- Closes the right end of a welded table base and anchors the mains cord where it enters.
- Datum: middle of the base end, at mid-height. The base is 400 mm wide and 50 mm high there; two box tubes 25 mm wide butt against the inside at the outer edges, and a sheet cover lies on top.
- The 8 mm cord is held by an M16 x 1.5 gland, 21 mm across, with an 8 mm thread.
- 55 mm inside the end, a 28 mm sleeve crosses the base, its axis 2 mm below mid-height. The cord has to pass beneath it.
- Tugs on the cord must not reach the wiring.
- Floor water and disinfectant; 1,500 a year.

A plain closing strip would do but for the gland. I use 50 x 4 flat bar in S235, sawn to 400 mm, so the only other work is one hole. The hole is drilled and tapped M16 x 1.5 right through. The 4 mm thickness gives between two and three threads, and the gland needs no lock nut inside the base.

The hole sits 20 mm to the rear of the middle and 12 mm below mid-height. Low is right because the cord has to dip under the sleeve, whose underside is 16 mm below mid-height. It can't go much lower: the gland's 21 mm body now ends 2.5 mm above the bar's bottom edge. The bar is welded to the tubes and cover, then powder coated with the thread masked.

The part in CadQuery (millimetres):

```python
"""Inlet bar."""

import cadquery as cq

BASE_TUBE = (25, 50, 3)
BASE_W = 400
BASE_Z = 55
END_T = 4
INLET_Y, INLET_Z = 20, 43  # the gland that anchors the mains cord in the right end of the base
INLET_D = 16

inlet = (
    cq.Workplane("XZ")
    .center(INLET_Y, INLET_Z - BASE_Z)
    .circle(INLET_D / 2)
    .extrude(END_T, both=True)
)

result = cq.Workplane("XY").box(BASE_W, END_T, BASE_TUBE[1]).cut(inlet)
```
